- What the user holds when pulling down the feed lever of an ice shaver, often with cold, wet hands.
- Fits on a metal bar, measured from the lever's shoulder: 16 × 7.8 mm there, narrowing by 0.55° a side, ending at 89.5 mm. The 7.8 mm is at the middle of its width: the upper and lower faces fall away from there by 1.5° to both edges.
- The first 29 mm of the bar belong to a hard sleeve, about 22 × 11 mm at its end. This part must hold that sleeve against the shoulder.
- The bar has barbs 0.5 mm high, above and below, at 67.5 and 79.5 mm.
- Push: up to 50 N, square to the bar, on its upper side. The lever also swings back through 150°, so the part is pulled the other way too.
- No screws or glue; it goes on by hand force.
- 30,000 a year.

It has to stretch over barbs and feel secure when wet, so it is TPE, injection moulded lying flat, with a slide for the bore.

The bore is 0.3 mm a side smaller than the bar. The rubber grips along the whole length and closes behind the barbs, and so keeps the sleeve pressed home. The bore runs on 7.5 mm past the bar's end, so the bar never bottoms, and 4 mm of solid material closes the tip.

The body is 72 mm long. It swells from 23 × 13.5 mm at the sleeve to 25 × 15.5 mm in the middle, which fills the palm, and its end is rounded by 5.5 mm. Seven hollows, 0.4 mm deep and 9 mm apart, cross the upper side, where the hand presses.

The model, in CadQuery:

```python
"""Grip."""

from math import radians, tan
import cadquery as cq

CAST_DRAFT = 1.5
COLLAR_L = 29
GRIP_ROWS = [(0, 23, 13.5), (36, 25, 15.5), (72, 24.5, 15)]  # along, width, height
RIPPLES, RIPPLE_PITCH, RIPPLE_R = 7, 9, 16
TANG = (16, 7.8)
TANG_L = 90


def slope(angle):
    return tan(radians(angle))


def tang(grow=0, extra=0):
    """The tapered end of the lever that collar and grip are pushed on, along z from the lever's shoulder."""

    def section(z):
        w, h = (size / 2 + grow - z * slope(0.55) for size in TANG)
        edge = h - w * slope(CAST_DRAFT)
        return [(0, h), (-w, edge), (-w, -edge), (0, -h), (w, -edge), (w, edge)]

    length = TANG_L + extra
    return (
        cq.Workplane("XY")
        .polyline(section(0)).close()
        .workplane(offset=length)
        .polyline(section(length)).close()
        .loft(ruled=True)
    )


rows = [
    cq.Sketch().rect(width, height).vertices().fillet(0.42 * height).moved(cq.Location((0, 0, COLLAR_L + z)))
    for z, width, height in GRIP_ROWS
]
grip = cq.Workplane("XY").placeSketch(*rows).loft()
grip = grip.faces(">Z").edges().fillet(5.5)

for k in range(RIPPLES):
    z = COLLAR_L + (k + 1) * RIPPLE_PITCH
    line = cq.Edge.makeLine(cq.Vector(0, 0, z), cq.Vector(0, 20, z))
    crest = max(v.Y for v in line.intersect(grip.val()).Vertices())
    ripple = (
        cq.Workplane("YZ", origin=(0, crest + RIPPLE_R - 0.4, z))
        .circle(RIPPLE_R)
        .extrude(15, both=True)
    )
    grip = grip.cut(ripple)

result = grip.cut(tang(-0.3, 7))
```
